This spindle carries the faceplate of a milling machine's rotary table. Positions in mm run from the housing's front face, plus towards the work.

- **Main bearing:** bore 120, from -33 to -8; the hub behind clamps its inner ring.
- **Rear bearing:** bore 50, from -176 to -160. A circlip DIN 471 50x2 behind it holds its inner ring.
- **Drive hub:** bore 55, from -146 to -33, shrunk on at its front 40 mm. Six M8 screws and two 8 mm dowels come through it on a 100 mm circle. The dowel holes are reamed through worm wheel, hub and spindle together, once both are on.
- **Lip seals:** on 130 mm diameter, -6 to 6; on 45 mm, -215 to -207.
- **Front ring:** face at 14. Its screws, in 11 mm recesses on a 202 mm circle, are tightened past the spindle.
- **Faceplate:** 176 across, seated at 40, with a 25 mm bore that runs on through the spindle, a 70 mm recess 6.5 deep and four M12 screws on a 92 mm circle.
- **Assembly:** all else slides on from the tail.
- **Load:** 80 kg, 190 mm ahead of the main bearing's middle; 250 N m of torque.
- **Yearly:** 300.

Everything but the faceplate comes on from the tail, so the diameters step down that way: 130, 120, 55, 50 and 45 mm.

A 190 mm nose on a 55 mm stem suits an upset forging. Bar of 190 mm, 261 mm long, would weigh 58 kg for a part of about 12. The forging is turned all over and its seats are ground. 42CrMo4 lets the front seal's land be induction-hardened.

- **Main seat:** 24 mm long for a 25 mm bearing, so the hub presses on the ring before it meets the spindle.
- **Nose:** its 95 mm radius ends 0.5 mm short of the ring screws' recesses, which stay open to a key.
- **Pilot:** 70 mm across and 6 mm long, to centre the faceplate.
- **Dowel holes:** drawn as they end, reamed to 7.98 mm. In the loose spindle they are only drilled, 7 mm; they are opened up and reamed with hub and wheel on.
- **Reliefs:** at the ground shoulders, so the wheel can run out and parts seat square.

The load bends the stem by at most 785 N x 0.19 m = 150 N m. At the relief under the hub's front end, 54.2 mm outside with a 25 mm bore, that is 10 MPa.

CAD program (FreeCAD, mm):

```python
"""Spindle."""

import FreeCAD as App
import Part
from FreeCAD import Vector
from math import cos, hypot, radians, sin

DEPTH = 205
G14, G12 = 13.16, 20.96  # pipe threads G1/4 and G1/2
PITCH = {4: 0.7, 5: 0.8, 6: 1, 8: 1.25, 12: 1.75, G14: 1.337, G12: 1.814}
TAP = {4: 10, 5: 12, 6: 15, 8: 18, 12: 25, G14: 12.5}  # depth of blind threads
SNUG, TIGHT = 0.005, 0.015  # onto the radius of a seat: the middle of k5, and of n5 for what is shrunk on
PIN_SEAT, PIN_IN = 7.98, 14  # the reamer for a pressed dowel 8, and how deep the dowel sits
NOSE_X = 40
TABLE_R = 88
NOSE_R = 95
BORE_R = 12.5
PILOT_R = 35
PILOT_H = 6
RING_T = 14
TABLE_BOLTS = (46, 4, 45)
MAIN_R = 60
MAIN_W = 25
MAIN_X = -8
HUB_X = MAIN_X - MAIN_W
LAND_R = 65
STEM_R = 27.5
REAR_R = 25
REAR_W = 16
REAR_X = -160
TAIL_R = 22.5
TAIL_X = -DEPTH - 10
CLIP_X = REAR_X - REAR_W
MAIN_SEAT, REAR_SEAT, PILOT_SEAT = MAIN_R + SNUG, REAR_R + SNUG, PILOT_R + SNUG
HUB_SEAT = STEM_R + TIGHT
HUB_SEAT_X = HUB_X - 40
HUB_BOLTS = (50, 6, 30)
HUB_PINS = (50, 2, 60)


def relief(radius, shoulder, way=-1, depth=0.4, width=3):
    return radius - depth, radius + 1, *sorted((shoulder, shoulder + width * way))


SPINDLE = [(TAIL_R, TAIL_X, 1.5), (TAIL_R, CLIP_X - 7), (REAR_SEAT, CLIP_X - 7, 1), (REAR_SEAT, REAR_X), (STEM_R - 0.2, REAR_X, 0.5), (STEM_R - 0.2, HUB_SEAT_X - 2),
           (HUB_SEAT, HUB_SEAT_X), (HUB_SEAT, HUB_X + 1), (MAIN_SEAT, HUB_X + 1, 1), (MAIN_SEAT, MAIN_X), (LAND_R, MAIN_X, 1), (LAND_R, RING_T + 2), (NOSE_R, RING_T + 2, 0.5),
           (NOSE_R, NOSE_X - 10), (TABLE_R, NOSE_X), (PILOT_SEAT, NOSE_X), (PILOT_SEAT, NOSE_X + PILOT_H, 0.5), (BORE_R, NOSE_X + PILOT_H), (BORE_R, TAIL_X)]
SPINDLE_GROOVES = [(23.5, REAR_R + 1, CLIP_X - 2.15, CLIP_X), relief(REAR_R, REAR_X), relief(STEM_R, HUB_X + 1), relief(MAIN_R, MAIN_X), relief(LAND_R, RING_T + 2),
                   relief(PILOT_R, NOSE_X, 1, width=2)]


def circle(bolts):
    radius, count, first = bolts
    return [(radius * cos(a), radius * sin(a)) for a in (radians(first + 360 * k / count) for k in range(count))]


def chamfered(outline):
    """The corners of a turned outline, with each chamfer as two of them."""
    points = []
    for k, (r, z, *size) in enumerate(outline):
        if not size:
            points.append((r, z))
            continue
        for near_r, near_z, *_ in (outline[k - 1], outline[(k + 1) % len(outline)]):
            step = size[0] / hypot(near_r - r, near_z - z)
            points.append((r + (near_r - r) * step, z + (near_z - z) * step))
    return points


def turned(outline):
    points = [Vector(r, 0, z) for r, z in chamfered(outline)]
    face = Part.Face(Part.makePolygon(points + points[:1]))
    return face.revolve(Vector(0, 0, 0), Vector(0, 0, 1), 360)


def band(r0, r1, z0, z1):
    return turned([(r0, z0), (r1, z0), (r1, z1), (r0, z1)])


def core_size(d):
    return round((d - PITCH[d]) * 10 + 0.01) / 10


def holes(d, places, z, depth, way=-1):
    return [Part.makeCylinder(d / 2, depth, Vector(x, y, z), Vector(0, 0, way)) for x, y in places]


def tapped(d, places, z, way=-1):
    return holes(d, places, z, TAP[d], way) + holes(core_size(d), places, z, TAP[d] + 3 * PITCH[d], way)


spindle = turned(SPINDLE)
spindle = spindle.cut([band(*groove) for groove in SPINDLE_GROOVES]).removeSplitter()
spindle = spindle.cut(tapped(12, circle(TABLE_BOLTS), NOSE_X))
spindle = spindle.cut(tapped(8, circle(HUB_BOLTS), HUB_X + 1, 1))
spindle = spindle.cut(holes(PIN_SEAT, circle(HUB_PINS), HUB_X + 1, PIN_IN + 3, 1))

result = spindle.removeSplitter()
Part.show(result)
```
